Six links of a robot's elbow drive meet on one pin, three on each side of its middle. Distances are from that middle.

1. At 5 to 13 mm and at 13 to 21 mm, two links a side swing on the pin in polymer bushes of 12 mm bore. They run dry, and play should stay near 0.04 mm. Between the two innermost bushes a loose acetal sleeve, 9.9 mm long and of 12.1 mm bore, sits on the pin and keeps those links apart.
2. At 21 mm begins a rod, 8 mm thick, with a round recess 12 mm wide and 2 mm deep in its inner face. Both rods must be fixed to the pin and held square to it.
3. Peak loads on each side are about 500 N, 870 N and 700 N from the inside out. They balance, and leave 5.2 N m of bending in the middle.

The yearly need is 150.

Dry polymer bushes wear fast on a soft or rough pin, so the surface decides the process. I take 42CrMo4 bright bar, turn both ends, then harden and grind it to 11.96 mm. That gives the 0.04 mm of play in the 12 mm bores.

Strength isn't in question: 5200 N mm / 168 mm³ = 31 MPa in the middle.

The pin is one plain diameter, because every link and both recesses take the same 12 mm. It is 46 mm long and so enters each rod by 2 mm, which locates the rods. Each end has an M5 thread in a hole 15 mm deep, and a screw through the rod draws it up against the pin's end face. The middle 16 mm stays solid. With no shoulders, the links slide on from either end; the sleeve and the rods keep them in place along the pin.

The part in OpenSCAD (millimetres):

```openscad
// Relay pin.

$fn = 96;

NEAR = 1;
FAR = -1;
SIDES = [NEAR, FAR];

LEAD_IN = 0.4;
PIN_D = 12;
PIN_PLAY = 0.04;
PIN_PILOT = 2;
ROD_Z = 21;
eps = 0.01;

// A turned piece from -z to z, with a lead-in at each end.
module spindle(d, z) {
    r = d / 2;
    rotate_extrude()
        polygon([
            [0, -z],
            [r - LEAD_IN, -z],
            [r, -z + LEAD_IN],
            [r, z - LEAD_IN],
            [r - LEAD_IN, z],
            [0, z]
        ]);
}

// A link pin from -z to z, tapped at both ends.
module pin(d, z) {
    depth = min(15, z);
    difference() {
        spindle(d, z);
        for (side = SIDES)
            rotate([side == FAR ? 180 : 0, 0, 0])
                translate([0, 0, z - depth])
                    cylinder(d = 5, h = depth + eps);
    }
}

JOURNAL = PIN_D - PIN_PLAY;

pin(JOURNAL, ROD_Z + PIN_PILOT);
```
